Surface hinges carry the doors and the hood of a large printer, and each hinge leaf needs something behind its 1.5 mm steel sheet for two M5 screws to hold in, because nobody can reach there with a spanner once the doors are closed up. The screws are 34 mm apart and 16 mm from the hinge pin, pass 5.5 mm holes in the sheet and reach 6.5 mm behind it; the sheet is flat only from 5 mm beside the pin line, and the shallowest door leaves 10.5 mm of depth. A 15 kg door can put 150 N of weight on one hinge, the hood's gas springs can pull another outward with about 125 N, and the yearly need is 2700 pieces.

The sheet alone would give an M5 screw 1.5 / 0.8 = 1.9 turns of thread, too few for a hinge. A 5 mm plate gives six, and the screw's 6.5 mm reach still passes right through it. It fits the shallowest door with 5.5 mm to spare.

One plate takes both screws, so it can't turn when they are tightened, and their 34 mm spacing is fixed by the cutting. It measures 50 x 16 mm, which leaves 8 mm from each hole's centre to the nearest edges. With the holes 16 mm from the pin, the plate starts 8 mm from it and stays 3 mm clear of the sheet's bend.

It is laser-cut from S235, which welds to the steel sheet, and then tapped. A flat blank with two holes needs no tool of its own, even at 2700 a year.

CAD program (OpenSCAD, mm):

```openscad
// Nut plate.

$fn = 96;

HINGE_HOLES = [32, 34];
NUT_PLATE = [16, 50, 5];
eps = 0.01;

function span(length, middle = 0) = [middle - length / 2, middle + length / 2];

module drill(d, depth, points = [[0, 0, 0]]) {
    for (p = points)
        translate(p - [0, 0, eps])
            cylinder(d = d, h = depth + 2 * eps);
}

// Rectangle with round corners.
module oblong(w, h, r) {
    offset(r = r)
        square([w - 2 * r, h - 2 * r], center = true);
}

difference() {
    linear_extrude(NUT_PLATE[2])
        oblong(NUT_PLATE[0], NUT_PLATE[1], 2);
    drill(5, NUT_PLATE[2], [for (y = span(HINGE_HOLES[1])) [0, y, 0]]);
}
```
